- Sweeps dust from both raceways of a linear guide, ahead of the balls. One sits at each end of the slider: 2,000 a year.
- Datum: the slider's centre plane, and the height of the ball lines.
- Rails: faces 24 mm either side of centre, 7.5 mm high. Each has a nearly round groove of 2.08 mm radius, centred 23.5 mm from the middle. A slot 1.5 mm wide in the bottom of the groove reaches 27 mm from centre; the balls touch only the groove's sides, above and below the slot.
- Above and below the rails the base's walls are 24.5 mm from centre.
- It lies on a moulded cap, 47.4 mm wide and 11 mm high, with two 6 mm bosses, 1.3 mm high, 8.5 mm either side of centre.
- A flat steel plate is screwed down on those bosses over it.
- Motion: up to 167 mm/s, both ways, in lithium grease.
- Drag must stay small beside a 363 N thrust.

To wipe, the edge has to press lightly into the grooves without loading the drive. Nitrile rubber stands the grease, and a flat shape can be cut from sheet on a steel-rule die.

The edge is drawn about 0.25 mm larger than the rail's face and groove. Its sides stand 24.25 mm from centre against rail faces at 24, and each rounded nose reaches 25.75 mm, into the groove. There it wipes the sides, where the balls run. It does not sweep the slot, whose floor lies 1.25 mm beyond the nose, so dust in the slot can pass the wiper. Beyond the rails the same edge still clears the base's walls by 0.25 mm.

The sheet is 1.5 mm thick and the bosses are 1.3 mm high. The plate therefore squeezes the rubber by 0.2 mm and then stops on the bosses, however hard the screws are turned. Holes of 6.2 mm fit round the bosses and set the position.

One piece serves both rails, so the two noses are always the right distance apart.

CAD program (OpenSCAD, mm):

```openscad
// Wiper.

$fn = 96;

BALL_D = 4;
BALL_Y = 23.5;
RACE_GAP = 0.5;  // from the ball line to the faces of rail and slider
RAIL_Y = BALL_Y + RACE_GAP;
RETURN_H = 11;
RETURN_SCREW_Y = 8.5;
RETURN_BOSS_D = 6;
WIPER_T = 1.5;
WIPER_LIP = 0.25;
WIPER_Y = RAIL_Y + WIPER_LIP;
WIPER_R = BALL_D / 2 + WIPER_LIP;
WIPER_CORNER_R = 1;

WIPER_TIP = WIPER_R * tan(30);
WIPER_ROOT = WIPER_TIP + (BALL_Y + WIPER_R - WIPER_Y) * tan(30);
WIPER_HOLE_D = RETURN_BOSS_D + 0.2;

eps = 0.01;

module wiper_outline() {
    offset(r = WIPER_CORNER_R) offset(delta = -WIPER_CORNER_R)
        square([2 * WIPER_Y, RETURN_H], center = true);

    // the tips that reach into the ball races, their flanks at 30 degrees
    hull() {
        square([2 * WIPER_Y, 2 * WIPER_ROOT], center = true);
        for (x = [-1, 1], y = [-1, 1])
            translate([x * (BALL_Y + WIPER_R - BALL_D / 2), y * (WIPER_TIP - BALL_D / 2 * tan(30))])
                circle(d = BALL_D);
    }
}

difference() {
    linear_extrude(WIPER_T) wiper_outline();
    for (side = [-1, 1])
        translate([side * RETURN_SCREW_Y, 0, -eps])
            cylinder(d = WIPER_HOLE_D, h = WIPER_T + 2 * eps);
}
```
